The battery of a restaurant robot sits on a steel hatch and is lifted into the base from below. Something has to keep the pack in its place on that hatch.

Requirements, measured from the centre of the hatch's upper face:
- Pack: 128 wide, 196 long, 104 mm high, 5.5 kg. It needs about 1 mm of play all round, because its plug finds its own way as the hatch rises.
- Four foam pads, 44 x 36 mm, lie under the pack at x ±35, y ±58.
- Hatch: M3 threads at x ±50, y ±84.
- The opening in the floor is 136 mm wide.
- A strap 20 mm wide holds the pack down; its legs stand on the centre line with 204 mm between them.
- The hardest stop is 3.8 m/s².
- Dry interior, 1,000 a year.

The strap holds the pack down, so only sideways location is left, and a shallow open box gives that. I cut it from 2 mm galvanised steel and fold up four sides. No corner is welded: the sides stop short of each other, which also leaves room for the bends.

Inside it measures 130 x 198 mm, which gives the 1 mm of play. Outside it is 134 x 202 mm, so it passes the floor opening and the strap's legs by 1 mm a side. The sides stand 55 mm above the hatch, about half the pack's height.

At 3.8 m/s² the pack pushes with 5.5 x 3.8 = 21 N. Even at the top of an end wall 116 mm wide, that is 21 x 53 / 77 = 14 MPa at the fold. The four M3 holes are countersunk, so the heads lie flush beside the pads.

CAD program (build123d, mm):

```python
"""Battery cradle. Heights count from the ground: the hatch's upper face lies at z = 39, its centre at x = y = 0."""

import math
from build123d import *

FLOOR_Z = 33
FLOOR_T = 6
LIGHT_T = 2
FLOOR_TOP = FLOOR_Z + FLOOR_T
BATTERY_SIZE = (128, 196, 104)
BATTERY_PLAY = 1
CRADLE_SCREWS = [(x, y) for x in (-50, 50) for y in (-84, 84)]
CLEAR = {3: 3.4, 4: 4.5, 5: 5.5, 6: 6.6, 8: 9}  # ISO 273 clearance holes


def sin(degrees):
    return math.sin(math.radians(degrees))


def tan(degrees):
    return math.tan(math.radians(degrees))


def outline(points, radii=0):
    """A closed wire through the points, its corners rounded."""
    corners = [Vector(*p) for p in points]
    radii = radii if isinstance(radii, list) else [radii] * len(corners)
    turns = []
    for k, (corner, radius) in enumerate(zip(corners, radii)):
        back, on = (corners[k - 1] - corner).normalized(), (corners[(k + 1) % len(corners)] - corner).normalized()
        half = back.get_angle(on) / 2
        reach = radius / tan(half)
        turns.append((corner + back * reach, corner + (back + on).normalized() * (radius / sin(half) - radius), corner + on * reach))
    edges = []
    for k, turn in enumerate(turns):
        edges += [Edge.make_three_point_arc(*turn)] if radii[k] else []
        following = turns[(k + 1) % len(turns)][0]
        edges += [Edge.make_line(turn[2], following)] if (following - turn[2]).length > 1e-6 else []
    return Wire(edges)


def prism(plane, points, start, end, radii=0):
    """A rounded outline on a plane, extruded along that plane's normal."""
    return Solid.extrude(plane.offset(start) * Face(outline(points, radii)), plane.z_dir * (end - start))


def folded(plane, line, thickness, start, end, radius=None):
    """Sheet bent along a centre line, with an inner radius of one thickness unless another is given, and extruded along the plane's normal."""
    points, radius = [Vector(*p) for p in line], radius or thickness
    ways = [(b - a).normalized() for a, b in zip(points, points[1:])]
    left, right, turns = [], [], []
    for point, before, after in zip(points, ways[:1] + ways, ways + ways[-1:]):
        out = Vector(-(before + after).Y, (before + after).X) * (thickness / 2 / (1 + before.dot(after)))
        left.append(tuple(point + out)[:2])
        right.append(tuple(point - out)[:2])
        turns.append(round(before.cross(after).Z, 6))
    radii = [[0 if not turn else radius if turn * hand > 0 else radius + thickness for turn in turns] for hand in (1, -1)]
    return prism(plane, left + right[::-1], start, end, radii[0] + radii[1][::-1])


def countersunk(plane, points, size, depth, clear=CLEAR):
    """Holes for ISO 10642 screws, whose heads are 2.24 d across."""
    with Locations(plane), Locations(*points):
        CounterSinkHole(clear[size] / 2, 1.12 * size, depth, counter_sink_angle=90)


def level(z):
    return Plane.XY.offset(z)


half_x, half_y = (size / 2 + BATTERY_PLAY + LIGHT_T / 2 for size in BATTERY_SIZE[:2])
low, high = FLOOR_TOP + LIGHT_T / 2, FLOOR_TOP + 55
with BuildPart() as cradle:
    add(folded(Plane.YZ, [(-half_y, high), (-half_y, low), (half_y, low), (half_y, high)], LIGHT_T, 8 - half_x, half_x - 8))
    add(folded(Plane.XZ, [(-half_x, high), (-half_x, low), (half_x, low), (half_x, high)], LIGHT_T, 8 - half_y, half_y - 8))
    countersunk(level(FLOOR_TOP + LIGHT_T), CRADLE_SCREWS, 3, LIGHT_T)

result = cradle.part
```
